Stock staff scan each power supply by its serial code, and this label carries it.

- Printed code: 23 x 5 mm with its quiet zones.
- Place: a flat recess 0.2 mm deep in the galvanised steel top. An area 73 x 45 mm is free there.
- The metal roof of a bay passes over the top at every insertion and must not scrape the print.
- It must stay on and stay legible for the product's life, indoors, on a surface that may reach 55 °C.
- Corners must not lift.
- Needed: 50,000 a year, each with its own number.

White PET film holds its size and its print at 55 °C, where paper would scuff and curl. At 0.1 mm thick it lies 0.1 mm below the rim of the recess, so the bay's roof cannot touch it.

The label is 26 x 7 mm. That leaves 1.5 mm beside the code and 1 mm above and below it, enough to absorb a small misplacement between print and cut. The corners are rounded by 1 mm, because square ones are the first to peel.

It has an adhesive back and is cut on a steel-rule die. The die is cheap, and only the print changes from piece to piece.

CAD program (CadQuery, mm):

```python
"""Barcode label."""

import cadquery as cq

LABEL_T = 0.1
BARCODE = (26, 7)

result = (
    cq.Workplane("XY")
    .box(*BARCODE, LABEL_T, centered=(True, True, False))
    .edges("|Z")
    .fillet(1)
)
```
